- Job: holds the rear idler's axle inside the hull of a small tracked robot, and lets the track be tensioned.
- Axle: M12 stud with a 36 mm collar outside the hull. It passes an 8 mm side wall through a slot and stands 19 mm proud inside.
- Travel from the working position: 18 mm forward for fitting the track, 6 mm back for tension.
- Tail wall: its outer face is 53 mm behind the working axle, and it is 3 mm thick. An M6 x 40 screw comes through it, level with the axle and 6 mm in from the side wall, on a 3 mm washer.
- Loads: 600 N from the screw while tensioning. With a jammed track, 1.65 kN on the idler, 56 mm outside the wall.
- Indoors, dry.
- 40 a year.

The block has to be both the axle's nut and the tension screw's nut. The jammed track tilts the axle's collar, which bridges the slot and so bears about 17 mm from the axis. That pulls with 1,650 x 56 / 17 = 5.4 kN, and the clamp must exceed it. I use 12 mm mild steel with an M12 thread right through, one diameter long; 5.4 kN on the stud's 84 mm² is 64 MPa.

The block is 53 x 26 mm, laser-cut, then drilled and tapped. Its thickness also puts the M6 thread, in the middle of the rear end, 6 mm off the wall, in line with the screw.

That thread is 12 mm long and opens into an 18 x 10 mm window. The screw's tip runs into the window as the block is drawn back, and just reaches its end at the full 6 mm. With the block 18 mm forward, 6 mm of thread still holds. At full tension the block stays 4 mm off the tail wall.

The part in FreeCAD (millimetres):

```python
"""Tension block. The idler's nut. A screw through the hull's tail draws it back, and its tip runs into the window."""

import FreeCAD as App
import Part
from FreeCAD import Vector

TENSION_L = 40
TENSION_T = 12
TENSION_THREAD = 12
X = Vector(1, 0, 0)


def prism(xs, ys, z0, z1, r):
    box = Part.makeBox(xs[1] - xs[0], ys[1] - ys[0], z1 - z0, Vector(xs[0], ys[0], z0))
    upright = [e for e in box.Edges if e.BoundBox.ZLength > (z1 - z0) / 2]
    return box.makeFillet(r, upright)


block = prism((-13, TENSION_L), (-13, 13), 0, TENSION_T, 2)
window = prism((10, TENSION_L - TENSION_THREAD), (-5, 5), 0, TENSION_T, 2)
pivot = Part.makeCylinder(12 / 2, TENSION_T)
screw = Part.makeCylinder(6 / 2, TENSION_THREAD, Vector(TENSION_L - TENSION_THREAD, 0, TENSION_T / 2), X)

result = block.cut(window).cut(pivot).cut(screw)
Part.show(result)
```
